- Left side of a 78 mm ball channel; holds one pickup wheel's drive. 58 g balls pass at up to 4.8 m/s.
- Datum: x forward, z above court; inner face at y 39, outer at y 41.
- Chassis top z 25: M4 screws at y 51, x -17, 52, 72; slot 7.3 x 2.3 at x 37.5.
- Tyre 62 x 24, centre (118, 42), y 61, axis leaning 25° forward; 80 N outward.
- M4 to its bearing block: (138.3, 59.6), (118.4, 68.9); motor bracket: (153, 86.4), (129.5, 97.3).
- Drive motor end, 35 diameter, at (13, 52), reaches y 38.8.
- Ramp tabs, 3 thick below (59.9, 38.2)–(49.6, 50.4), (32.9, 76.5)–(24.4, 90).
- Roof tabs, 3 thick above (88.6, 140.2)–(80.2, 153.7), (69.5, 170.7)–(61, 181.7), (31.8, 204.2)–(16.1, 210.6).
- Bridge screws, 2.9: (110, 120), (110, 180), (66, 206). Light sensor M6: (76, 80).
- Board standoffs: x 19, 115; z 104, 194.
- Hood: M3 at y 51, z 185, inner face x 5.3, leaning 1°; ceiling z 219.5, forward of x 93 falling at 31.5°.
- 120 yearly.

The wall has to hold the pickup wheel in place against 80 N, within 2 mm of thickness. Steel is three times as stiff as aluminium at that thickness, so I take S235, laser-cut, bent and zinc-plated.

Two feet and an ear for the hood are bent outward, which keeps the ball's side smooth. They take clinch nuts, so their screws go in from outside. A tab between the feet drops into the chassis slot and locates the wall.

The tyre reaches through the wall's plane. There the front edge is cut back to 27 mm behind the spindle and 14.5 mm above the tyre's middle. The tyre's chord at the wall is 23.7 mm each way, so it runs clear and a ball meets rubber before steel.

A notch 42 mm wide, up to z 73, lets the drive motor's end in. Five slots take the tabs of ramp and roof with 0.15 mm of play; those on curves are straight, and wider by the tab's bow.

The part in build123d (millimetres):

```python
"""Left wall."""

from math import cos, radians, sin, tan
from build123d import *

ADD = Mode.ADD
CUT = Mode.SUBTRACT
Y = Vector(0, 1, 0)
Z = Vector(0, 0, 1)
SIDES = (1, -1)  # left, right
CLEAR = {2.2: 2.4, 2.5: 2.7, 2.9: 3.2, 3: 3.4, 4: 4.5, 5: 5.5, 6: 6.6}  # clearance holes
CLINCH_HOLE = {3: 4.2, 4: 5.4}
STANDOFF_D = 4.2
TAB_PLAY = 0.15
DECK = 25
WHEEL_D = 90
AXLE_Z = WHEEL_D / 2
MOTOR_OFFSET = 7
SHAFT_OUT = 22
BRACKET_T = 2
BRACKET_H = AXLE_Z - DECK
BRACKET_HOLES = (16, 13)
BRACKET_TABS, TAB_L = (22, 26), 2.5  # a tab on each side of the foot locates the bracket
NIP_X = 118
NIP_Z = 42
PICKUP_Y = 61
ENTRY = 25
PICKUP = Plane((NIP_X, 0, NIP_Z), x_dir=(cos(radians(ENTRY)), 0, -sin(radians(ENTRY))), z_dir=(sin(radians(ENTRY)), 0, cos(radians(ENTRY))))  # z along the spindles
BEARING_W = 6
SPACER_L = 6
BLOCK_Z = 14.5
BLOCK_FLOOR = 2
BLOCK_HALF = 18
BLOCK_HOLES = 11
BEARING_STACK, END_FLOAT = 2 * BEARING_W + SPACER_L, 0.1
BLOCK_H = BLOCK_FLOOR + BEARING_STACK + END_FLOAT
COUPLING_L = 20
COUPLING_Z = 37.5
COUPLING_BORE = 6.5
PICKUP_FACE = COUPLING_Z + COUPLING_L - COUPLING_BORE + SHAFT_OUT
WALL_T, WALL_Y = 2, PICKUP_Y - BRACKET_H  # WALL_Y: its outer face
CHUTE_Y = WALL_Y - WALL_T
WALL_FEET, WALL_TAB, WALL_FOOT, WALL_SCREWS, FOOT_HOLE_Y, MOTOR_NOTCH = ((-26, -8), (44, 80)), (34, 41), 19, (-17, 52, 72), 51, 42
WALL_TOP, WALL_EAR, EAR_SCREW_Z = 218, (165, 205), 185
LINER_T = 3  # ramp and deflector are of acetal, on which the ball slides
LIP_DROP, RAMP_RUN, RAMP_R, CLIMB, RAMP_END_X = 36, 8, 120, 58, 9  # LIP_DROP: from the nip down to the ramp's lip
ROOF_START, ROOF_RUN, ROOF_R, ROOF_TURN = (95, 130), 45, 100, 45
RAMP_TABS, ROOF_TABS = ((52, 68), (99, 115)), ((12, 28), (48, 62), (99, 116))  # along each from its front edge
BRIDGE_BOSSES = ((110, 120), (110, 180), (66, 206))
BARRIER_AT = (76, 80)
BOARD_AT = (67, 150)
BOARD_HOLES = [(u, v) for u in (48, -48) for v in (44, -46)]
COMPUTER_AT = (78, 160)
COMPUTER_HOLES = (49, 58)
SHELL = 2.5
DRAFT = 1


def sine(angle):
    return sin(radians(angle))


def cosine(angle):
    return cos(radians(angle))


def flank(y):
    """A plane whose sketch is drawn in x and z, at this y; it extrudes toward -y."""
    return Plane.XZ.offset(-y)


def outline(points, plane=Plane.XY):
    """A sketch through (u, v) or (u, v, corner radius)."""
    with BuildSketch(plane) as sketch:
        Polygon(*[p[:2] for p in points], align=None)
        for u, v, r in (p for p in points if len(p) == 3):
            fillet(sketch.vertices().sort_by_distance((u, v, 0))[0], r)
    return sketch.sketch


def prism(points, plane, depth, mode=ADD):
    extrude(outline(points, plane), amount=depth, dir=plane.z_dir, mode=mode)


def rod(start, way, d, length, mode=ADD):
    with Locations(Plane(start, z_dir=way)):
        Cylinder(d / 2, length, align=(Align.CENTER, Align.CENTER, Align.MIN), mode=mode)


def hole(start, way, d, depth):
    rod(start, way, d, depth, CUT)


def handed(part, side):
    """The left piece as it is, or its mirror image for the right."""
    return part if side > 0 else mirror(part, Plane.XZ, mode=Mode.PRIVATE)


def flange(start, end, out, fold, leg, t):
    """Bends a flange on to a plate. start to end is the heel, where the two outer faces would meet; out leads from the plate to it, fold along the leg."""
    start, end, out, fold = map(Vector, (start, end, out, fold))
    plane = Plane(start, x_dir=out, z_dir=out.cross(fold))
    section = outline([(-2 * t - 0.5, 0), (0, 0, 2 * t), (0, leg), (-t, leg), (-t, t, t), (-2 * t - 0.5, t)], plane)
    extrude(section, amount=(end - start).length, dir=(end - start).normalized())


def seam_x(z):
    """The back of the hood, which leans forward by the draft."""
    return (z - DECK) * tan(radians(DRAFT))


def corners(centre, size):
    return [(centre[0] + i * size[0] / 2, centre[1] + j * size[1] / 2) for i in SIDES for j in SIDES]


REAR_NORMAL = Vector(-cosine(DRAFT), 0, sine(DRAFT))
WALL_NUTS = [(x, FOOT_HOLE_Y) for x in WALL_SCREWS]


def uphill(angle):
    """The way of a ball that climbs rearward at this angle, and the normal above it."""
    return Vector(-cosine(angle), 0, sine(angle)), Vector(sine(angle), 0, cosine(angle))


def on_track(track, along, depth):
    """A point of a liner, so far along it and so deep under its face. It runs straight, turns on an arc toward its face, and runs straight again."""
    start, angle, run, radius, turn, _ = track
    side, arc = (1 if turn > 0 else -1), radius * radians(abs(turn))
    centre = start + uphill(angle)[0] * run + uphill(angle)[1] * side * radius
    on_arc = min(max(along - run, 0), arc)
    way, normal = uphill(angle + turn * on_arc / arc)
    at = centre - normal * side * (radius + depth) + way * (along - run - on_arc)
    return at.X, at.Z


def tab_slot(track, span):
    """A straight slot for a liner's tab, wider by the tab's bow."""
    ends = (span[0] - TAB_PLAY, span[1] + TAB_PLAY)
    a, b = (Vector(on_track(track, along, 0)) for along in ends)
    bow = (Vector(on_track(track, sum(span) / 2, 0)) - (a + b) / 2).length
    return [on_track(track, along, depth) for depth, way in ((-TAB_PLAY, ends), (LINER_T + bow + TAB_PLAY, ends[::-1])) for along in way]


RAMP_LIP = PICKUP.origin - PICKUP.z_dir * LIP_DROP
RAMP_KNEE_X = RAMP_LIP.X - RAMP_RUN * cosine(ENTRY) - RAMP_R * (sine(CLIMB) - sine(ENTRY))
RAMP = (RAMP_LIP, ENTRY, RAMP_RUN, RAMP_R, CLIMB - ENTRY, (RAMP_KNEE_X - RAMP_END_X) / cosine(CLIMB))  # start, slope, run, radius, turn, second run
ROOF = (Vector(ROOF_START[0], 0, ROOF_START[1]), CLIMB, ROOF_RUN, ROOF_R, -ROOF_TURN, 0)
LINERS = ((RAMP, RAMP_TABS), (ROOF, ROOF_TABS))
STANDOFFS = {1: [(BOARD_AT[0] + u, BOARD_AT[1] + v) for u, v in BOARD_HOLES], -1: corners(COMPUTER_AT, COMPUTER_HOLES)}
PICKUP_FOOT_Z = PICKUP_FACE - BRACKET_T - BRACKET_HOLES[0]
PICKUP_MOUNTS = [PICKUP.from_local_coords((k * x, 0, z)) for x, z in ((BLOCK_HOLES, BLOCK_Z + BLOCK_H / 2), (BRACKET_HOLES[1], PICKUP_FOOT_Z)) for k in SIDES]
EAR_NUT = Vector(seam_x(EAR_SCREW_Z), FOOT_HOLE_Y, EAR_SCREW_Z) - REAR_NORMAL * SHELL
side = 1

on_pickup = lambda x, z, *r: (PICKUP.from_local_coords((x, 0, z)).X, PICKUP.from_local_coords((x, 0, z)).Z, *r)
(x0, x1), (x2, x3) = WALL_FEET
heel, notch_top = DECK + 2 * WALL_T, AXLE_Z + MOTOR_OFFSET + MOTOR_NOTCH / 2
ear = [EAR_NUT + Y * (CHUTE_Y - FOOT_HOLE_Y) + Vector(sine(DRAFT), 0, cosine(DRAFT)) * (z - EAR_SCREW_Z) for z in WALL_EAR]
back = [p - REAR_NORMAL * 2 * WALL_T for p in ear]
edge_x = lambda z: back[0].X + (z - back[0].Z) * tan(radians(DRAFT))
with BuildPart() as wall:
    tab = [(WALL_TAB[0], DECK - TAB_L, 0.5), (WALL_TAB[1], DECK - TAB_L, 0.5), (WALL_TAB[1], heel)]
    legs = [(x0, heel), (x1, heel), (x1, notch_top, MOTOR_NOTCH / 2 - 1), (WALL_TAB[0], notch_top, MOTOR_NOTCH / 2 - 1), *tab, (x2, heel), (x3, heel), (x3, heel + 4)]
    seat, reach = PICKUP_FACE - BRACKET_T, BRACKET_TABS[1] + 2  # the motor bracket's tabs rest on this edge
    nose = [on_pickup(-27, -14, 3), on_pickup(-27, BLOCK_Z, 7), on_pickup(BLOCK_HALF - 1, BLOCK_Z, 4), on_pickup(reach, seat, 1), on_pickup(-reach - 3, seat, 2)]  # set back, so that a ball meets the tyre first
    top = [(123, 198, 6), (90, WALL_TOP, 6), (edge_x(WALL_TOP), WALL_TOP, 2), (edge_x(84), 84, 4), (x0, 64, 6)]
    prism([*legs, *nose, *top], flank(WALL_Y), WALL_T)
    for a, b in WALL_FEET:
        flange((a, CHUTE_Y, DECK), (b, CHUTE_Y, DECK), -Z, Y, WALL_FOOT, WALL_T)
    flange(*ear, REAR_NORMAL, Y, WALL_FOOT, WALL_T)
    hole(EAR_NUT, -REAR_NORMAL, CLINCH_HOLE[3], WALL_T)
    for x, y in WALL_NUTS:
        hole((x, y, DECK), Z, CLINCH_HOLE[4], WALL_T)
    with BuildSketch(flank(WALL_Y)):
        with Locations(*[(p.X, p.Z) for p in PICKUP_MOUNTS]):
            Circle(CLEAR[4] / 2)
        with Locations(*BRIDGE_BOSSES):
            Circle(CLEAR[2.9] / 2)
        with Locations(*STANDOFFS[side]):
            Circle(STANDOFF_D / 2)
        with Locations(BARRIER_AT):
            Circle(3.1)
    extrude(amount=WALL_T, mode=CUT)
    for track, tabs in LINERS:
        for span in tabs:
            prism(tab_slot(track, span), flank(WALL_Y), WALL_T, CUT)

result = handed(wall.part, side)
```
